This is the core of a welded machine bed: a channel in which a ball screw runs, with a rail on each side. Measured from the screw's axis, which lies in the plane of the rail seats, bars for the rails begin 72.5 mm out on both sides, and the right rail's inner edge must be held at 72 mm; a nut housing 123 mm wide and reaching 33 mm down travels along the channel, and 14 mm openings are needed in the left wall for two sensors, 25 mm down, at 695 mm before and 875 mm behind mid-length. The bed's ground end faces are 940 mm from the middle, stops fixed in the channel's lower corners take up to 22 kN lengthwise, chips and coolant fall in, and 24 are needed a year.

A trough bent from one 5 mm sheet of S235 gives floor and walls without a seam where coolant collects. It is 135 mm wide and 40 mm deep inside, which leaves the nut housing 6 mm on each side and 7 mm below. Its outside meets the rail bars at 72.5 mm.

The right wall rises 3 mm above the seats. Its outer face is ground back to 72 mm after welding and becomes the rail's shoulder. The left wall ends 0.5 mm below the seats, so that the other rail can't rest on it.

Thirteen 48 mm holes drain the floor. At one of them about 840 mm² of section is left, so 22 kN gives 26 MPa even if the trough carries it alone. The length is 1,878 mm, 1 mm short of each end face, so the wheel that grinds the end faces doesn't touch it.

The part in CadQuery (millimetres):

```python
"""Bed beam."""

import cadquery as cq

SADDLE_Y, SADDLE_NUT_Y = 525, 15
X_RANGE = (-1205, 305)  # the nut housing's travel each way from where it is drawn, stop to stop; the sensors leave 1,500 of these 1,510

LENGTH, WIDTH = 1880, 200
DRAIN_PITCH, DRAINS = 134, 13
TRAVEL = [SADDLE_Y + SADDLE_NUT_Y + end for end in X_RANGE]

TROUGH_DEPTH, TROUGH_R, DRAIN_D = 40, 10, 48
SKIM = 0.5  # ground off a welded beam wherever it seats
TROUGH_T = 5
END_PROUD = 1
LIP_W, LIP_H = TROUGH_T - SKIM, 3  # one wall of the trough stands up as the master rail's shoulder
SWITCH_Z = -25
SWITCH_LEAD = 5
SWITCH_HOLE_D = 14
RAIL_W = 28
HOUSING_L = 70

trough_x = WIDTH / 2 - RAIL_W - LIP_W
outside_x = trough_x + TROUGH_T
outside_z = -TROUGH_DEPTH - TROUGH_T
run = LENGTH / 2 - END_PROUD  # half the length of a beam's long pieces; its end plates stand out beyond them
switch_y = [
    TRAVEL[0] - (HOUSING_L / 2 - SWITCH_LEAD),
    TRAVEL[1] + (HOUSING_L / 2 - SWITCH_LEAD),
]

# The bent trough that the rest of a beam is welded to.
trough = (
    cq.Workplane("XZ")
    .polyline([
        (-outside_x, -SKIM),
        (-outside_x, outside_z),
        (outside_x, outside_z),
        (outside_x, 0),
        (trough_x + LIP_W, 0),
        (trough_x + LIP_W, LIP_H),
        (trough_x, LIP_H),
        (trough_x, -TROUGH_DEPTH),
        (-trough_x, -TROUGH_DEPTH),
        (-trough_x, -SKIM),
    ])
    .close()
    .extrude(run, both=True)
)
trough = (
    trough
    .edges(cq.selectors.BoxSelector(
        (-trough_x - 1, -1, -TROUGH_DEPTH - 1),
        (trough_x + 1, 1, -TROUGH_DEPTH + 1),
    ))
    .fillet(TROUGH_R)
    .faces("<Z").edges("|Y")
    .fillet(TROUGH_R + TROUGH_T)
)

drain_holes = (
    cq.Workplane("XY", origin=(0, 0, -TROUGH_DEPTH))
    .rarray(1, DRAIN_PITCH, 1, DRAINS)
    .circle(DRAIN_D / 2)
    .extrude(-TROUGH_T)
)

sensing_holes = (
    cq.Workplane("YZ", origin=(-outside_x, 0, 0))
    .pushPoints([(y, SWITCH_Z) for y in switch_y])
    .circle(SWITCH_HOLE_D / 2)
    .extrude(TROUGH_T + 1)
)

result = trough.cut(drain_holes).cut(sensing_holes)
```
